In the elbow of a robot arm this shaft takes torque from a gear wheel with an 18 mm bore and a 6 mm keyway and passes it to the joint's final wheel (78 teeth of module 2, 89 mm away), whose teeth thin by 0.05 mm per millimetre toward a hardened thrust disc at the shaft's end. Measured from that disc, needle bearings without inner rings, 16 mm inside, lie at 1.5 to 13.5 and 70 to 82 mm, the first wheel's hub at 15 to 33 and the final wheel at 36 to 66; a 6 mm spring, 19.25 mm long as fitted, and a 6 mm ball inside the shaft press on the disc with 53 N and slide the shaft up to 2 mm to take up play. The joint peaks at 450 N m, everything runs in oil, and 2,000 are made a year.

Eleven teeth give the large step of 78 to 11. With a profile shift of 0.4 they escape undercutting, which starts below 0.36 at this count. The teeth thicken by 0.05 mm per millimetre toward the disc, so the spring wedges them into the wheel with 53 / 0.05 = 1,060 N. At the thin end the tips are turned down, or they would run to a point.

The needles roll straight on the shaft, so journals and teeth both need a hard skin. Bar of 16MnCr5 is turned, hobbed and case-hardened, and the seats are ground.

The peak torque here is 450 x 11 / 78 = 63 N m. The 18 mm wheel seat is 0.04 mm oversize for a press fit, backed by the key. Under the keyway 14.5 mm remain; counted as a round bar with the spring's bore, that sees about 110 MPa in torsion. The final wheel's push on the teeth, 63 / 0.011 / cos 20° = 6,100 N, also bends the shaft: by 55 N m at the keyway's inner end, and by up to 69 N m with the first wheel's push, which is 240 MPa in the same section. Together they count as about 305 MPa, half of the 600 or so at which the core yields. But the bending reverses with every turn, so fatigue leaves less room: over the full 18 mm the bending is 120 MPa and the torsion 55, which the keyway's notch raises about 3 and 1.8 times, to 400 together. The core bears about 450 for good, and the hard skin adds to that. The 6.2 mm spring bore starts from the disc end and stops inside the wheel seat, so the pinion stays solid.

The model, in build123d:

```python
"""Elbow pinion shaft. Its z runs toward the thrust disc, whose face is at z = 80, 1 mm beyond the shaft's end."""

import math
from collections import namedtuple
from build123d import *
from build123d.topology import SkipClean

def polar(radius, angle, centre=(0, 0)):
    return centre[0] + radius * math.cos(math.radians(angle)), centre[1] + radius * math.sin(math.radians(angle))


Gear = namedtuple("Gear", "module teeth shift start width thinner taper topped", defaults=(0, 0))
Bearing = namedtuple("Bearing", "bore outside width fit", defaults=(0,))


def tip(gear):
    return gear.module * (gear.teeth + 2 + 2 * gear.shift)


O = (0, 0)
LEAD_IN = 0.5
TIGHT = 0.03
FIRM = 0.04
TAPER = 0.05
MAIN_SHAFT_PINION = Gear(2, 13, 0.4, 23, 41, 0.2 - 1.5 * TAPER, -TAPER, 0.7)
ELBOW_SHAFT_PINION = Gear(2, 11, 0.4, 13, 34, -TAPER, -TAPER, 0.6)
ARM_SHAFT_PINION = Gear(1.5, 11, 0.4, 13, 26, 0, -TAPER, 0.45)
ELBOW_NEEDLE = Bearing(16, 22, 12, TIGHT)
Turned = namedtuple("Turned", "start outside bore cones", defaults=((), ()))
TOPPED = {gear: [(gear.start, gear.width - 2 * LEAD_IN, tip(gear) - 2 * gear.topped)] for gear in (MAIN_SHAFT_PINION, ELBOW_SHAFT_PINION, ARM_SHAFT_PINION)}
ELBOW_SHAFT = Turned(-1, [(ELBOW_NEEDLE.bore, 13), (tip(ELBOW_SHAFT_PINION), 47), (18 + FIRM, 65), (ELBOW_NEEDLE.bore, 79)], [(0, 55.5), (6.2, 79)], TOPPED[ELBOW_SHAFT_PINION])
KEY_SIZE = 6
KEY_LENGTH = 16
KEY_AT = (0, 56)
KEY_FLOOR = 5.5
AXES = {"X": (Vector(0, 1, 0), Vector(0, 0, 1), Vector(1, 0, 0)), "Y": (Vector(1, 0, 0), Vector(0, 0, 1), Vector(0, 1, 0)),
        "Z": (Vector(1, 0, 0), Vector(0, 1, 0), Vector(0, 0, 1))}


def at(face, level, point=O, angle=0):
    """The place at a point of a level, with its z out of that face and its x turned by angle."""
    u, v, w = AXES[face[-1]]
    across, up = polar(1, angle)
    return Location(Plane(u * point[0] + v * point[1] + w * level, u * across + v * up, -w if face[0] == "-" else w))


def stepped(start, steps, way, cones=()):
    """The line (radius, level) along an outside (way 1) or a bore (way -1), with its outer edges chamfered."""
    line, radii = [], [d / 2 for d, _ in steps]
    for k, (r, (_, end)) in enumerate(zip(radii, steps)):
        before, after = (way * (r - radii[j]) if 0 <= j < len(radii) else r for j in (k - 1, k + 1))
        broken = r > 0 and end - start > 3 * LEAD_IN
        first = [(r - way * LEAD_IN, start), (r, start + LEAD_IN)] if broken and before > 1.8 * LEAD_IN else [(r, start)]
        last = [(r, end - LEAD_IN), (r - way * LEAD_IN, end)] if broken and after > 1.8 * LEAD_IN else [(r, end)]
        for level, length, small in cones:
            first = [(small / 2, start), (r, start + length)] if level == start and length > 0 else first
            last = [(r, end + length), (small / 2, end)] if level == end and length < 0 else last
        line += [point for point in first + last if point not in line]
        start = end
    return line


def turned_lines(shape):
    bore = shape.bore or [(0, shape.outside[-1][1])]
    return stepped(shape.start, shape.outside, 1, shape.cones), stepped(shape.start, bore, -1)


def turned(shape):
    outside, bore = turned_lines(shape)
    revolve(Plane.XZ * Face(Wire.make_polygon(outside + bore[::-1])), Axis.Z)


def flank(module, count, shift, thinner, topped=0):
    """Root radius, and (radius, half angle of the tooth) along an involute flank: three points for one arc, or on a pinion five for two."""
    pressure, pitch = math.radians(20), module * count / 2
    base, root, top = pitch * math.cos(pressure), pitch + module * (shift - 1.25), pitch + module * (shift + 1) - topped
    involute = lambda r: math.tan(math.acos(base / r)) - math.acos(base / r)
    half = (module * (math.pi / 2 + 2 * shift * math.tan(pressure)) - thinner) / (2 * pitch) + involute(pitch)
    foot = max(base, root)
    return root, [(r, half - involute(r)) for r in (foot + share * (top - foot) for share in ((0, 0.1, 0.3, 0.62, 1) if count < 15 else (0, 0.42, 1)))]


def toothed_outline(gear, thinner, level, topped=0):
    root, side = flank(gear.module, gear.teeth, gear.shift, thinner, topped)
    root += 0.05 * gear.module * bool(gear.topped)  # the slanted hob leaves a shallower root
    step, edges = 2 * math.pi / gear.teeth, []
    arcs = lambda points: [Edge.make_three_point_arc(*points[k:k + 3]) for k in range(0, len(points) - 1, 2)]
    for k in range(gear.teeth):
        spot = lambda r, a: Vector(r * math.cos(a + k * step), r * math.sin(a + k * step), level)
        rising, falling = [spot(r, -a) for r, a in side], [spot(r, a) for r, a in side[::-1]]
        floor = [spot(root, side[0][1]), spot(root, step - side[0][1])] if root < side[0][0] else []
        gap = [falling[-1], *floor, spot(side[0][0], step - side[0][1])]
        edges += [*arcs(rising), Edge.make_line(rising[-1], falling[0]), *arcs(falling), *map(Edge.make_line, gap, gap[1:])]
        if floor and gear.taper:
            edges[-2] = Edge.make_three_point_arc(floor[0], spot(root, step / 2), floor[1])
    return Wire(edges)


def turned_gear(shape, gear):
    """A turned blank whose largest step carries spur teeth; a tooth stands on +x."""
    rim = tip(gear) - 5 * gear.module
    turned(shape._replace(outside=[(rim if d == tip(gear) else d, end) for d, end in shape.outside], cones=()))
    change = gear.taper * gear.width / 2
    first, last = toothed_outline(gear, gear.thinner - change, gear.start, gear.topped), toothed_outline(gear, gear.thinner + change, gear.start + gear.width)
    teeth = Solid.make_loft([first, last], True) if gear.taper else Solid.extrude(Face(first), (0, 0, gear.width))
    with SkipClean():
        add(teeth.cut(Solid.make_cylinder(rim / 2 - 2 * LEAD_IN, gear.width, Plane.XY.offset(gear.start))), clean=False)


def parallel_key():
    with BuildPart() as key:
        with BuildSketch(at("+X", KEY_FLOOR, KEY_AT, 90)):
            SlotOverall(KEY_LENGTH, KEY_SIZE)
        extrude(amount=KEY_SIZE)
    return key.part


with BuildPart() as shaft:
    turned_gear(ELBOW_SHAFT, ELBOW_SHAFT_PINION)
    add(parallel_key(), mode=Mode.SUBTRACT, clean=False)

result = shaft.part
```
